- A fixed axle for two plastic gears, one above the other, in a small servo gearbox.
- Zero is the mouth of its lower socket, in a plastic deck. That socket is 1.8 mm deep and 1.088 mm across, with three crush ribs that reach in to a 1.0 mm circle and still grip if the hole comes out large. It must hold the pin by a press.
- The upper socket, in a removable cover, runs from 9.25 to 12.5 mm and is 1.46 mm across. The cover must slide on.
- Lower gear: from 0 to 2.8 mm, bore 1.15 mm, up to 3,200 rpm.
- Upper gear: from 2.8 to 9.1 mm, bore 1.5 mm, up to 230 rpm.
- Side loads at stall: 12 N at 1.8 mm, 70 N at 5.0 mm and 38 N at 8.75 mm.
- Greased; 200,000 a year.

The bores call for two diameters: 1.10 mm below and 1.45 mm above, each with 0.05 mm of running play. The 0.3 mm long cone between them begins 2.9 mm above the lower socket's mouth, just inside the upper gear.

The step matters for strength. With all three loads taken in line, the thin part bends with about 114 N·mm at its upper end, or 870 MPa on 1.10 mm. Hardened 100Cr6 bears that. Under the 70 N load the moment is higher still, and there the thicker section is 2.3 times as strong.

Heading extrudes the foot from wire with little waste. After hardening, both diameters are ground in one plunge, which keeps them concentric.

The pin is 14.0 mm long and ends 0.3 mm short of the upper socket's floor, which leaves room for scatter in headed length. A 0.1 mm chamfer starts the press at the foot, and a 0.2 mm one guides the cover on.

The part in CadQuery (millimetres):

```python
"""Long pin. Its foot is at z = 0, on the lower socket's floor, 1.8 mm below the brief's zero; names in _Z are heights in the servo."""

import cadquery as cq

SMALL_LEAD_IN = 0.2
SMALL_GAP = 0.1
GEAR_1_BORE, GEAR_3_BORE, BORE_PLAY = 1.15, 1.5, 0.05  # just over the moulded bores' scatter; with the backlash, 1.7 degrees at the output
GEAR_1_FACE = 0.8
GEAR_2_FACE = 1.6
FACE_GAP = 0.2
DECK_TOP_Z = 15.9  # the deck is sunk inside its rim
GEAR_1_Z = DECK_TOP_Z + FACE_GAP
GEAR_2_Z = GEAR_1_Z + GEAR_1_FACE + FACE_GAP
GEAR_3_Z = GEAR_2_Z + GEAR_2_FACE + FACE_GAP
LONG_PIN_D, LONG_FOOT_D = (bore - BORE_PLAY for bore in (GEAR_3_BORE, GEAR_1_BORE))
LONG_PIN_Z = 14.3
SOCKET_TOP_Z = 28.6
PIN_END_ROOM = 0.3  # in the cover's sockets, for the pins' headed length
PIN_TOP_Z = SOCKET_TOP_Z - PIN_END_ROOM
LONG_PIN_L = PIN_TOP_Z - LONG_PIN_Z
LONG_FOOT_L, PIN_STEP_L, PIN_CHAMFER = GEAR_3_Z + SMALL_GAP - LONG_PIN_Z, 0.3, 0.1

foot_r, top_r = LONG_FOOT_D / 2, LONG_PIN_D / 2
pin = (
    cq.Workplane("XZ")
    .polyline([(0, 0), (foot_r, 0), (foot_r, LONG_FOOT_L), (top_r, LONG_FOOT_L + PIN_STEP_L), (top_r, LONG_PIN_L), (0, LONG_PIN_L)])
    .close()
    .revolve(360, (0, 0, 0), (0, 1, 0))
    .faces("<Z")
    .edges()
    .chamfer(PIN_CHAMFER)
    .faces(">Z")
    .edges()
    .chamfer(SMALL_LEAD_IN)
)

result = pin
```
